Inside a robot's wrist barrel a small motor drives a strain wave gear. Design the rotor's shaft. Positions run from the barrel's middle plane, positive toward the gear.

- Ball bearing 8 x 16 x 5 mm, from +3.5 to +8.5 mm.
- Ball bearing 5 x 11 x 5 mm, from -33 to -28 mm.
- Motor rotor: 10 mm bore, -9 to +0.5 mm, bonded.
- Encoder ring: 8 mm bore, -14.5 to -11.5 mm, bonded.
- Brake hub: 8 mm bore with a flat 3.3 mm from the centre, -26 to -15.5 mm, bonded.
- Wave generator: the same bore and flat, +10.5 to +15.5 mm, bonded.
- Torque: 0.6 N m peak. Speed: 1,000 rpm.
- Everything must slide on from one end or the other.
- Two a year.

Strength isn't the question: at the flats, 0.6 N m gives less than 10 MPa of shear in the shaft and at most some 70 MPa of pressure under the wave generator, both little for steel. Six fits on one line are, so the shaft is turned from 42CrMo4, which keeps thin journals true and hard-wearing.

The largest diameter, 10 mm, is under the rotor, and the steps fall away to both ends. Rotor, encoder ring and brake hub go on from the brake's end; the wave generator goes on from the other.

The 10 mm step also ends at +3.5 mm as the shoulder for the larger bearing. A short 6.5 mm collar at -28 mm does the same for the small one and stays low enough to clear its outer ring. Both journals are only 0.005 mm oversize, so that these small bearings keep their play.

Bonded seats are 0.03 mm under size for the adhesive. Two milled flats, open toward the ends, carry the torque to brake and gear; the adhesive keeps hub and wave generator from sliding off.

The part in CadQuery (millimetres):

```python
"""Pitch shaft."""

import cadquery as cq

SLIP = 0.03
SNUG = 0.01
BEARINGS = {"688": (8, 16, 5), "685": (5, 11, 5)}  # bore, outside, width
JOURNALS = {size: inside + SNUG / 2 for size, (inside, _, _) in BEARINGS.items()}
PITCH_SPLINE_Z = (10.5, 15.5)
PITCH_STATOR_Z = (-11, 2.5)
PITCH_ROTOR = (10, 28)
PITCH_WEB_Z = (3.5, 9.5)
PITCH_SHAFT_D = 8
PITCH_FLAT = 3.3
PITCH_BRAKE_Z = (-28, -14.5)
EDGE = 0.3  # lead-in chamfer

PITCH_ENDS = (PITCH_BRAKE_Z[0] - BEARINGS["685"][2], PITCH_SPLINE_Z[1])
PITCH_FLATS = ((PITCH_BRAKE_Z[0], PITCH_BRAKE_Z[1] - 1), PITCH_SPLINE_Z)  # for the brake's hub and the wave generator

tail_r = JOURNALS["685"] / 2
shaft_r = (PITCH_SHAFT_D - SLIP) / 2
rotor_r = (PITCH_ROTOR[0] - SLIP) / 2
web_r = JOURNALS["688"] / 2

# The turned profile (radius, z), anticlockwise
PITCH_SHAFT = [
    (0, PITCH_ENDS[0]),
    (tail_r - EDGE, PITCH_ENDS[0]),
    (tail_r, PITCH_ENDS[0] + EDGE),
    (tail_r, PITCH_BRAKE_Z[0]),
    (6.5 / 2, PITCH_BRAKE_Z[0]),
    (6.5 / 2, PITCH_BRAKE_Z[0] + 1),
    (shaft_r, PITCH_BRAKE_Z[0] + 1),
    (shaft_r, PITCH_STATOR_Z[0]),
    (rotor_r - EDGE, PITCH_STATOR_Z[0]),
    (rotor_r, PITCH_STATOR_Z[0] + EDGE),
    (rotor_r, PITCH_WEB_Z[0] - EDGE),
    (rotor_r - EDGE, PITCH_WEB_Z[0]),
    (web_r, PITCH_WEB_Z[0]),
    (web_r, PITCH_WEB_Z[1]),
    (shaft_r, PITCH_WEB_Z[1]),
    (shaft_r, PITCH_ENDS[1] - EDGE),
    (shaft_r - EDGE, PITCH_ENDS[1]),
    (0, PITCH_ENDS[1]),
]

shaft = cq.Workplane("XZ").polyline(PITCH_SHAFT).close().revolve(360, (0, 0), (0, 1))

for bottom, top in PITCH_FLATS:
    shaft = shaft.cut(
        cq.Workplane("XY", origin=(PITCH_FLAT, 0, bottom))
        .box(PITCH_SHAFT_D - PITCH_FLAT, 2 * PITCH_SHAFT_D, top - bottom, centered=(False, True, False))
    )

result = shaft
```
